Brittle samarium-cobalt will not stand much tension, and the motor magnet of this pump spins at 50,000 rpm. A sleeve must hold it together.

Zero is the lower end of the magnet's place on the shaft:
- Magnet ring: 23 mm outside, 20.04 mm bore, 19.5 mm long, from 0.25 to 19.75 mm.
- Plain rings, 20 mm bore and 24.6 mm outside, butt at 0 and at 20 mm. A nut clamps the whole row, and none of that force may pass through the magnet.
- The row is ground as one after clamping.
- Motor core round it: 26 mm bore. Keep at least 0.5 mm of air.
- The field must pass through the sleeve.
- The magnet is pushed in from one end.
- 1,200 a year.

At 50,000 rpm the magnet's mean hoop stress would be 8,300 × 56² = 26 MPa, too near what the brittle ring can bear. So I put it in compression first.

The sleeve's bore is 22.97 mm, 0.03 under the magnet. That strain of 0.0013, shared between the two rings, squeezes the magnet by roughly 58 MPa, so it stays in compression at speed.

Titanium grade 5 is strong and non-magnetic. The wall is only 0.8 mm, which brings the outside to 24.6 mm, flush with the neighbouring rings, and leaves 0.7 mm of air to the core.

The length is 20 mm, 0.25 more than the magnet at each end, so the sleeve alone carries the clamp. The first 0.5 mm of bore flares to 23.2 mm to let the magnet start. It is turned, and the bore ground.

The model, in OpenSCAD:

```openscad
// Magnet sleeve. Longer than the magnet, so that it alone carries the nut's clamp.

$fn = 96;

SHRINK = 0.03;
MOTOR = [6, 7, 26, 40, 18];
TARGET_D = 24.6;
MAGNET_D = 23;
MAGNET_L = 19.5;
OVERHANG = 1;

stock = 0;

bore = MAGNET_D - SHRINK - stock;
length = MOTOR[4] + 2 * OVERHANG;

// Half section to revolve, from corners [diameter, z].
module section(corners) {
    polygon([for (c = corners) [c[0] / 2, c[1]]]);
}

module sleeve() {
    rotate_extrude()
        section([
            [MAGNET_D + 0.2, 0],
            [TARGET_D, 0],
            [TARGET_D, length],
            [bore, length],
            [bore, length - MAGNET_L]
        ]);
}

sleeve();
```
